When a robot vacuum backs into its emptying station, this seal closes the joint between the robot's dust port and the station's suction mouth. Both faces are round about the docked robot's vertical axis. The mouth's is a cylinder of 170.5 mm radius; the robot's rim draws in downward by 0.6°, from 167.3 mm at 58 mm above the floor to 167.0 mm at the port's middle. The mouth's face is 66 × 30 mm with 8 mm corners, centred 28 mm above the floor, with an opening of 54 × 20 mm; the robot's port is 54.8 × 19.8 mm. After the charging contacts have taken their share, about 5 N of the robot's push is left to squeeze the seal. Suction may reach 20 kPa, dust blows past at every emptying, and 60,000 stations are built a year.

Only 5 N is available, so the seal is soft foam: a rubber lip stiff enough to keep its shape could hold the robot off its contacts.

The ring fills the mouth's face, 6 mm wide at the sides and 5 mm above and below, and its opening matches the mouth's, so no ledge collects dust. That is about 860 mm² of foam, which may push back with no more than 5/860 = 0.006 N/mm². The foam's grade follows from that figure.

It is 5 mm thick in a gap of 3.5 mm at the port's middle, and so is squeezed by 1.5 mm, or 30 %. As the rim tapers, this is 1.6 mm at the seal's top edge and 1.3 mm at its bottom edge. This takes up a robot that stops slightly askew.

A flat ring cut from sheet would bend into the hollow, for its inner face would shorten by only 5/170.5 = 3 %. But foam as soft as this has open cells, and the cut edges would let air through. The seal is therefore foamed in a closed mould, which gives it a skin, with both faces curved about the robot's axis and an even thickness. Whether it holds 20 kPa without leaking is to be tested.

The part in FreeCAD (millimetres):

```python
"""Mouth seal."""

import math
import FreeCAD as App
import Part
from FreeCAD import Vector

BIN_R = 167.3
PORT_Z = 28
MOUTH = (66, 30)


def tile(w, h, r, y):
    """Rounded rectangle around the port's axis, in the plane at y."""
    x, z = w / 2, h / 2
    corners = [(x - r, z - r, 0), (r - x, z - r, 90), (r - x, r - z, 180), (x - r, r - z, 270)]
    arcs = []
    for cx, cz, start in corners:
        points = []
        for angle in (start, start + 45, start + 90):
            a = math.radians(angle)
            points.append(Vector(cx + r * math.cos(a), y, PORT_Z + cz + r * math.sin(a)))
        arcs.append(points)
    edges = []
    for i, points in enumerate(arcs):
        edges.append(Part.Arc(*points).toShape())
        edges.append(Part.LineSegment(points[2], arcs[(i + 1) % 4][0]).toShape())
    return Part.Wire(edges)


def prism(size, r, start, end, draft):
    """The rounded rectangle, true to size at MOUTH_R, run from start to end; its sides lean in by the draft."""
    wires = []
    for y in (start, end):
        inset = (MOUTH_R - y) * math.tan(math.radians(draft))
        wires.append(tile(size[0] - 2 * inset, size[1] - 2 * inset, r - inset, y))
    return Part.makeLoft(wires, True, True)


MOUTH_R, MOUTH_FOAM, MOUTH_BORE = BIN_R + 3.2, 5, (54, 20)


def round_robot(r):
    return Part.makeCylinder(r, 100, Vector(0, 0, -20))


def make_mouth_seal():
    """Soft enough for the robot's wheels to squeeze it."""
    # Both prisms start 1 mm outside the round face, which then trims them
    outer = prism(MOUTH, 8, MOUTH_R + 1, 155, 1)
    # The bore widens towards the inside
    bore = prism(MOUTH_BORE, 4, MOUTH_R + 1, 155, -1)
    seal = outer.cut(bore)
    seal = seal.common(round_robot(MOUTH_R))
    return seal.cut(round_robot(MOUTH_R - MOUTH_FOAM))


result = make_mouth_seal()
Part.show(result)
```
